- The upright skin of a swinging door that forms the whole front half of a spray cabinet.
- Datum: turntable's axis, y to the rear, z from the floor.
- The tank below has a faceted front, and the door stands flush over it: sides at x ±470 back from y -208, front at y -470 between x ±208, 45° faces between.
- Cabinet walls start at y -30. At each side, behind y -75, the tank's edge rises to z 514; the rest of its rim is at z 474.
- A ledge and a skirt, welded inside the door's foot, cover the 42 mm gap over that rim. Jambs in the cabinet lap 25 mm behind the door's rear edges.
- A flat top plate closes the door, underside at z 1647.5.
- Hinge line: x -480, y -31.5, three hinges between z 660 and 1510; it opens 120°.
- Pull handle: two M8 screws, z 965.5 and 1180.5, on the right 45° face, 90 mm from its rear edge.
- Inside: hot inhibited detergent spray. Outside: a workshop.
- We build 150 a year.

The skin must follow five faces and keep spray in, so I bend it from one laser-cut sheet with four 45° bends. There is no upright seam to weld or leak, and the bends stiffen the sheet.

It is 2.5 mm S235. About 1507 × 1131.5 mm of it weighs 33 kg; 3 mm would put 40 kg on the hinges.

The lower edge is at z 516, 2 mm above the tank's raised edges, and the upper edge meets the top plate. The rear edges stop at y -33, which leaves 3 mm to the cabinet walls so that the door can swing without rubbing.

All bends have a 3 mm inside radius, so one tool setting does them. The two handle holes are 9 mm, clearance for M8, and are cut with the blank.

The outside is coated once the door is welded. The inside stays bare, as the detergent carries an inhibitor.

The model, in FreeCAD:

```python
"""Door shell."""

import math

import FreeCAD as App
import Part
from FreeCAD import Vector

HALF = 470  # half the width, and the table's axis to the front and back
FACET = 208  # half the front facet
SKIN = 2.5  # thickness of the door's sheet
BEND_R = 3
SEAM_Y = -30  # where the door meets the cabinet
DOOR_Z = 516
ROOF_Z = 1650
CLEAR = {4: 4.5, 5: 5.5, 6: 6.6, 8: 9, 10: 11, 12: 13.5}  # holes for screws, ISO 273
DOOR_END = SEAM_Y - 3
HANDLE = (20, 215, 58, 28)  # rod, centres, height, bend
HANDLE_Z, HANDLE_FROM_BEND = 1073, 90
X, Y, Z = Vector(1, 0, 0), Vector(0, 1, 0), Vector(0, 0, 1)


def inset(path, by):
    """The path moved to its left."""
    lefts = [Z.cross((b - a).normalize()) for a, b in zip(path, path[1:])]
    return [p + (a + b) * (by / (1 + a.dot(b))) for p, a, b in zip(path, lefts[:1] + lefts, lefts + lefts[-1:])]


def rounded(path, radius):
    """The edges along a path, with its corners rounded."""
    edges, start = [], path[0]
    for a, b, c in zip(path, path[1:], path[2:]):
        back, onward = (a - b).normalize(), (c - b).normalize()
        half_angle = back.getAngle(onward) / 2
        reach = radius / math.tan(half_angle)
        middle = b + (back + onward).normalize() * (radius / math.sin(half_angle) - radius)
        arc_start, arc_end = b + back * reach, b + onward * reach
        edges.append(Part.LineSegment(start, arc_start).toShape())
        edges.append(Part.Arc(arc_start, middle, arc_end).toShape())
        start = arc_end
    edges.append(Part.LineSegment(start, path[-1]).toShape())
    return edges


def folded(path, thickness, width, radius=BEND_R):
    """Sheet bent to the left along a path, with the metal to its left."""
    other = inset(path, thickness)
    edges = rounded(path, radius + thickness)
    edges.append(Part.LineSegment(path[-1], other[-1]).toShape())
    edges += rounded(other[::-1], radius)
    edges.append(Part.LineSegment(other[0], path[0]).toShape())
    return Part.Face(Part.Wire(edges)).extrude(Z * width)


def bay(end, z):
    """The plan of the faceted front, from the left side round to the right."""
    corners = [(-HALF, end), (-HALF, -FACET), (-FACET, -HALF), (FACET, -HALF), (HALF, -FACET), (HALF, end)]
    return [Vector(x, y, z) for x, y in corners]


shell = folded(bay(DOOR_END, DOOR_Z), SKIN, ROOF_Z - SKIN - DOOR_Z)

# holes for the handle's screws, through the right-hand facet
handle_place = Vector(HALF, -FACET, HANDLE_Z) - (X + Y).normalize() * HANDLE_FROM_BEND
outside = handle_place + (X - Y).normalize() * SKIN
holes = [
    Part.makeCylinder(CLEAR[8] / 2, 3 * SKIN, outside + Z * (side * HANDLE[1] / 2), Y - X)
    for side in (-1, 1)
]

result = shell.cut(holes)
Part.show(result)
```
